On top of the toy robot's head goes a radar dish that the child turns endlessly, in ten steps a turn. We need 60,000 a year.

Take the outer rim of the head's roof as zero, on the vertical axis. The roof is 26 mm across and 1.9 mm thick, both its faces rise by 2° toward the middle, and it has a bearing of 8.3 mm bore, split front to back, so a stem can be laid in sideways. Below it a spring leaf, 4.8 mm wide and centred at −6.55 mm, presses from behind. Its pawl has a tip radius of 0.6 mm, stands 5.6 mm from the axis when free, and gives 7.7 N/mm. Turning must take less than 0.1 N m. The ears pass 35 mm to either side.

A child may pull with 90 N, upward or across the dish's middle. It will be chewed.

Because the bearing is split, the stem can carry a permanent flange below the roof, and nothing has to snap. That flange, 13 mm across, is also the click wheel: ten notches about 0.5 mm deep, with flanks of only 16° to keep the torque low. An upward pull of 90 N spreads over some 70 mm² of it, about 1.3 MPa.

The pull across is harder. At the middle of the bowl, 15 mm above the bearing, it bends the 8 mm stem, bored to 4.4 mm, with 90 × 15 / 45 = 30 MPa. I therefore mould it in nylon, which is tough and also wears well under the pawl.

The bowl is a slice of a spheroid, about 36 × 16 mm and 1.4 mm thick, with curved ribs and a central knob. An A-shaped stand, open at the back to avoid a thick foot, carries it on a 20 mm flange. A slide from below forms the wheel and the bore.

CAD program (CadQuery, mm):

```python
"""Dish. Z is the vertical axis and the front looks to -Y; z = 0 is the lower rim of the 20 mm flange, 0.65 mm above the brief's zero."""

import cadquery as cq
from math import cos, hypot, radians, tan

CROWN = tan(radians(2))  # the ends of drums that lie in a parting plane are shallow cones, for draft
PAWL_R = 0.6
CLICK_LIFT = 0.45  # the pawl rises so far out of a notch
STEM_R, STEM_BORE_R, STEM_BORE_END, STEM_WHEEL_R, STEM_TEETH, STEM_FLANK = 4, 2.2, 2.2, 6.5, 10, 16
STEM_END = -8.9
DISH_A, DISH_B, DISH_H = 18.7, 8.3, 14.5
BOWL_RIM_Y, BOWL_CUT, BOWL_T, BOWL_EDGE, DISH_FOOT_H = -5, 3, 1.4, 0.6, 3.8
DISH_RIBS, DISH_RIB_R = (6.9, 9.3, 12, 14.8), 16
KNOB_R, KNOB_H, KNOB_TIP_R, KNOB_TIP_H = 4.3, 1.6, 1.7, 5.2
DISH_FLANGE_R, DISH_FLANGE_T, DISH_FOOT_R, DISH_FOOT_TOP_R = 10, 2, 8.9, 6.4
STAND_FOOT, STAND_APEX, STAND_BACK, STAND_WALL = 6.3, (2.2, 18.2), 5.6, 1.8
DISH_WHEEL = (STEM_END, -2.55)


def mirrored(*corners):
    """The corners of an outline's right half, followed by those of its left."""
    return [*corners, *[(-x, y) for x, y in reversed(corners)]]


def tapered(y, corners, depth, taper):
    """A prism from an outline of (x, z) corners at y to the back; it narrows by the taper, or widens if that is negative."""
    front = cq.Wire.makePolygon([(x, y, z) for x, z in corners], close=True)
    back = front.offset2D(-depth * tan(radians(taper)), "intersection")[0].translate(cq.Vector(0, depth, 0))
    return cq.Workplane(obj=cq.Solid.makeLoft([front, back]))


def lathe(points, radii=None):
    """A solid about Z from (radius, height) corners; radii rounds the corners that it numbers."""
    section = cq.Sketch().polygon([*points, points[0]])
    for k, radius in (radii or {}).items():
        section = section.vertices(cq.NearestToPointSelector(points[k])).fillet(radius).reset()
    return cq.Workplane("XZ").placeSketch(section).revolve(360, (0, 0, 0), (0, 1, 0))


def drum(r, low, high, edge=0):
    """A round body about Z with crowned ends; low and high are the heights of its rims."""
    return lathe([(0, low - r * CROWN), (r, low), (r, high), (0, high + r * CROWN)], {1: edge, 2: edge} if edge else None)


def teeth(r, count, flank):
    """The outline of a click wheel: V notches whose flanks fall from the rim at this angle, one of them on the x axis."""
    root = r - CLICK_LIFT - PAWL_R * (1 / cos(radians(flank)) - 1)
    spread = 1 / tan(radians(flank))
    return (
        cq.Sketch()
        .circle(r)
        .parray(root, 0, 360, count)
        .polygon([(0, 0), (0.8, -0.8 * spread), (0.8, 0.8 * spread), (0, 0)], mode="s")
        .reset()
        .vertices()
        .fillet(0.35)
        .reset()
    )


def click_wheel(r, count, flank, low, high):
    """A notched flange about Z with crowned ends and a notch on the y axis."""
    return (
        cq.Workplane("XY", origin=(0, 0, low - 1))
        .placeSketch(teeth(r, count, flank))
        .extrude(high - low + 2)
        .rotate((0, 0, 0), (0, 0, 1), 90)
        .intersect(drum(r + 0.5, low, high))
    )


def stem(wheel):
    """The stem and click wheel, below z = 0."""
    return drum(STEM_R, wheel[1] - 1, 0.5).union(click_wheel(STEM_WHEEL_R, STEM_TEETH, STEM_FLANK, *wheel))


def stem_bore(wheel):
    low, step = wheel[0] - 1, wheel[1] - 1.7
    return lathe([(0, low), (STEM_WHEEL_R - 2.1, low), (STEM_WHEEL_R - 2.25, step), (STEM_BORE_R + 0.1, step), (STEM_BORE_R, STEM_BORE_END), (0, STEM_BORE_END)], {4: 1.5})


def bowl(inset):
    """The spheroid that the dish is a slice of."""
    minor = hypot(DISH_B, BOWL_CUT)
    a, b = DISH_A * minor / DISH_B - inset * 1.4, minor - inset
    return (
        cq.Workplane("XY", origin=(0, BOWL_RIM_Y - BOWL_CUT, DISH_H))
        .moveTo(-a, 0)
        .ellipseArc(a, b, 180, 360)
        .close()
        .revolve(360, (0, 0, 0), (1, 0, 0))
    )


apex_x, apex = STAND_APEX

stand_side = (
    cq.Workplane("YZ")
    .polyline([(-10, 0), (STAND_BACK + 0.2 * 3, 0), (STAND_BACK - 0.2 * 17, 20), (-10, 20)])
    .close()
    .extrude(10, both=True)
)
stand = tapered(BOWL_RIM_Y + BOWL_EDGE, mirrored((STAND_FOOT, DISH_FLANGE_T), STAND_APEX), 10.5, 1).intersect(stand_side)

arc = (
    lathe([(DISH_RIB_R - 0.35, 0), (DISH_RIB_R + 0.35, 0), (DISH_RIB_R + 0.5, 6), (DISH_RIB_R - 0.5, 6)])
    .intersect(cq.Workplane("XY", origin=(-DISH_RIB_R, 0, 0)).box(8, 2 * DISH_B, 14))
    .rotate((0, 0, 0), (1, 0, 0), -90)
)
ribs = cq.Workplane("XY")
for x in DISH_RIBS:
    ribs = ribs.union(arc.translate((DISH_RIB_R - x, BOWL_RIM_Y + 0.4, DISH_H)))
ribs = ribs.mirror("YZ", union=True).intersect(bowl(BOWL_T - 0.4)).cut(bowl(BOWL_T + 0.7))

knob = (
    lathe([(0, -6), (KNOB_R + 0.1, -6), (KNOB_R - 0.1, KNOB_H), (KNOB_TIP_R + 0.1, 2 * KNOB_H), (KNOB_TIP_R, KNOB_TIP_H), (0, KNOB_TIP_H)], {2: 1.6, 4: 1.5})
    .rotate((0, 0, 0), (1, 0, 0), 90)
    .translate((0, BOWL_RIM_Y, DISH_H))
    .intersect(bowl(BOWL_T / 2))
)

pocket = (
    tapered(BOWL_RIM_Y + BOWL_EDGE + BOWL_T, mirrored((STAND_FOOT - STAND_WALL, DISH_FOOT_H + 0.1), (apex_x - 1, apex - 1.3)), 12, -0.7)
    .cut(bowl(0.15))
    .union(tapered(BOWL_RIM_Y - 1.2, mirrored((2, DISH_H - 2.2), (1.1, DISH_H + 2.1)), 8, -0.7))
)

before_rim = cq.Workplane("XZ", origin=(0, BOWL_RIM_Y, DISH_H)).rect(50, 50).extrude(20)
part = (
    bowl(0)
    .cut(before_rim)
    .faces("<Y")
    .edges()
    .fillet(BOWL_EDGE)
    .union(stand)
    .cut(bowl(BOWL_T))
    .union(ribs)
    .union(knob)
    .union(drum(DISH_FLANGE_R, 0, DISH_FLANGE_T, 0.85))
    .union(lathe([(0, 1), (DISH_FOOT_R, 1), (DISH_FOOT_R - 0.2, DISH_FLANGE_T + 0.3), (DISH_FOOT_TOP_R, DISH_FOOT_H - 0.2), (0, DISH_FOOT_H)]))
    .union(stem(DISH_WHEEL))
    .cut(pocket)
    .cut(stem_bore(DISH_WHEEL))
)

result = part
```
